- The reflector of an adjustable brass wall lamp, at most 300 mm across.
- It hangs at the end of a long arm held by friction, so it may weigh no more than 350 g.
- Holder: a cup 59 mm across inside and 13 mm deep, whose rim is the datum. Three M3 screws at 120 degrees come in radially, 3.7 mm below the rim. They must trap the shade at any angle and free it when backed out.
- Bulb: a 76 mm globe centred 41.5 mm in front of the rim. Its neck passes through the shade, and warm air must escape the same way.
- Guests take hold of the edge to aim the lamp.
- Bare brass, dry rooms.
- 600 a year; no press tools.

The weight limit sets the sheet. At 259 mm across, 0.6 mm C260 brass comes to about 300 g with neck and rim; 0.8 mm would be near 400 g.

So thin a sheet needs a stiff edge. The rim is rolled back into a bead of 1.6 mm radius, which also leaves no sharp edge for fingers. The body is a shallow cone of 13 degrees.

At the neck a lip 57 mm across enters the holder, followed by a throat 52.2 mm across outside. The screws close on the throat and the lip can't pass them. The throat is short, so the cone comes to rest on the holder's rim and squares the shade. A 46 mm opening is left for the bulb's neck and the air.

The shade is spun in one piece. The throat is narrower than the lip, so the mandrel is split to come out, and the brass is annealed on the way. Bends at the neck have a radius of 1.8 mm where the sheet lies on the mandrel. At the lip that is the inside of the bend, three sheet thicknesses. At the throat's two bends it is the outside, and the inside is 1.2 mm, two thicknesses. Annealed brass takes both.

The part in OpenSCAD (millimetres):

```openscad
// Shade.
//
// z = 0 is the front face of the lip's flat ring, and z points to the front. The holder's rim comes at z = 10.3.

$fn = 96;

SHADE_D = 259;
SHADE_T = 0.6;
CONE_ANGLE = 13;
BEAD_R = 1.6;
LIP_D = 57;  // 2 1/4 inch neck
LIP_R = 1.8;
SHADE_HOLE = 46;
THROAT_R = 25.5;
THROAT_H = 10;

thickness = SHADE_T;

// Lip, flare at 45 degrees, throat, cone and the bead, which is rolled toward the back.
// Gives the arcs as [x, z, radius, start angle, end angle]; straight lines join them.
function shade_mandrel(offset = 0) =
    let (
        slope = CONE_ANGLE,
        lip = LIP_D / 2 - SHADE_T - LIP_R + LIP_R / tan(45 / 2),
        rim = SHADE_D / 2 - BEAD_R - BEAD_R * sin(slope),
        rim_h = THROAT_H + (rim - THROAT_R) * tan(slope),
        normal = 90 + CONE_ANGLE
    )
    [
        [LIP_D / 2 - SHADE_T - LIP_R, LIP_R, LIP_R + offset, -90, 45],
        [THROAT_R + LIP_R, lip - THROAT_R + LIP_R * tan(45 / 2), LIP_R - offset, 225, 180],
        [THROAT_R + LIP_R, THROAT_H - LIP_R * tan((90 - CONE_ANGLE) / 2), LIP_R - offset, 180, normal],
        [rim + BEAD_R * sin(slope), rim_h - BEAD_R * cos(slope), BEAD_R - offset, normal, normal - 270]
    ];

// Points of the arc, from start to end.
function arc_points(x, z, radius, start, end) =
    let (steps = ceil(abs(end - start) * $fn / 360))
    [
        for (i = [0 : steps])
            let (a = start + (end - start) * i / steps)
            [x + radius * cos(a), z + radius * sin(a)]
    ];

module profile() {
    front = shade_mandrel();
    back = shade_mandrel(thickness);
    polygon([
        [SHADE_HOLE / 2, 0],
        for (a = front) each arc_points(a[0], a[1], a[2], a[3], a[4]),
        for (i = [len(back) - 1 : -1 : 0])
            let (a = back[i])
            each arc_points(a[0], a[1], a[2], a[4], a[3]),
        [SHADE_HOLE / 2, -thickness]
    ]);
}

rotate_extrude($fn = 360) profile();
```
